Two terminal boxes on a router hold circuit boards and air valves; one lies flat on the bed, the other hangs on the back of the moving beam. Both need a lid that keeps out fine dust and comes off for service.

- Box outside 300 × 200 mm, 170 high, of 1.5 mm sheet, open at the top.
- A foam strip, 10 wide and 3 thick, is glued into the lid and lies on the box's rim. It should be squeezed by a third.
- The two 200 mm ends have pilot holes for ST4.2 tapping screws, 45 mm either side of the middle and 8 mm below the rim.
- On one long side, the sockets' flanges come up to 24 mm below the rim.
- 400 a year.

A pan with four folded walls drops over the box and needs no hinge or loose frame. It is 1.5 mm DC01, laser-cut and folded. The walls hang 18 mm below the box's rim: far enough to take the screws at 8 mm, and 6 mm clear of the socket flanges.

The screws enter from the sides, so they don't set the squeeze. The lid is pushed down until 2 mm of the foam's 3 is left, and its holes then line up with the pilots. Inside, the pan is 301 × 201 mm, which gives 0.5 mm of room on every side. At 300 mm, the same as the box, it would leave nothing for the tolerance of the folds and the paint on both, and the lid could jam. The screws pull the ends together.

The corners are left open by 3 mm for the folds. These notches reach 1 mm inside the box's corner, but the box's rim is only 1.5 mm wide, and the foam seals nowhere else. Left open, each notch would leave 1 × 1 mm of the rim's corner with nothing above the foam to press it down. No corner needs welding, but each notch is filled flush with sealant before the foam is glued in. The rim is broken by 0.3 mm for the hands that lift it.

CAD program (CadQuery, mm):

```python
"""Box lid, in its place on the box: the origin is under the middle of the box's floor, and the box's rim is at z = 170."""

import cadquery as cq

CLEAR = {3: 3.4, 4: 4.5, 5: 5.5, 6: 6.6, 8: 9, 10: 11, 12: 13.5}

SHEET = 1.5
EDGE_BREAK = 0.3  # on the open cut edges of pieces that are too large to tumble
CASE = (300, 200, 170)
CASE_LID_HOLES = [(-45, 162), (45, 162)]
LID_GAP = 2


def block(length, width, z, radius):
    """A block from z[0] up to z[1], with its two long top edges rounded."""
    return (
        cq.Workplane("XY", origin=(0, 0, z[0]))
        .box(length, width, z[1] - z[0], centered=(True, True, False))
        .edges("|X and >Z")
        .fillet(radius)
    )


def folded(length, width, z, thickness=SHEET):
    """A bent sheet along x, open below; the inside radius of its folds is one thickness."""
    inside = block(length, width - 2 * thickness, (z[0], z[1] - thickness), thickness)
    return block(length, width, z, 2 * thickness).cut(inside)


def pan(x, y, z, thickness=SHEET):
    """A folded pan that is open below, with the rims of its four walls at z[0] and its floor at z[1]."""
    relief = 2 * thickness
    x_walls = folded(2 * (y - relief), 2 * x, z, thickness).rotate((0, 0, 0), (0, 0, 1), 90)
    y_walls = folded(2 * (x - relief), 2 * y, z, thickness)
    return x_walls.union(y_walls)


x, y = CASE[0] / 2 + SHEET + 0.5, CASE[1] / 2 + SHEET + 0.5  # 0.5 of room on every side, for folds and paint

lid = pan(x, y, (CASE[2] - 18, CASE[2] + LID_GAP + SHEET))  # sealant fills the corner notches, to back the foam
lid = lid.faces("<Z").edges().filter(lambda edge: edge.Length() > 2 * SHEET).chamfer(EDGE_BREAK)

holes = cq.Workplane("YZ").pushPoints(CASE_LID_HOLES).circle(CLEAR[4] / 2).extrude(x + 1, both=True)

result = lid.cut(holes)
```
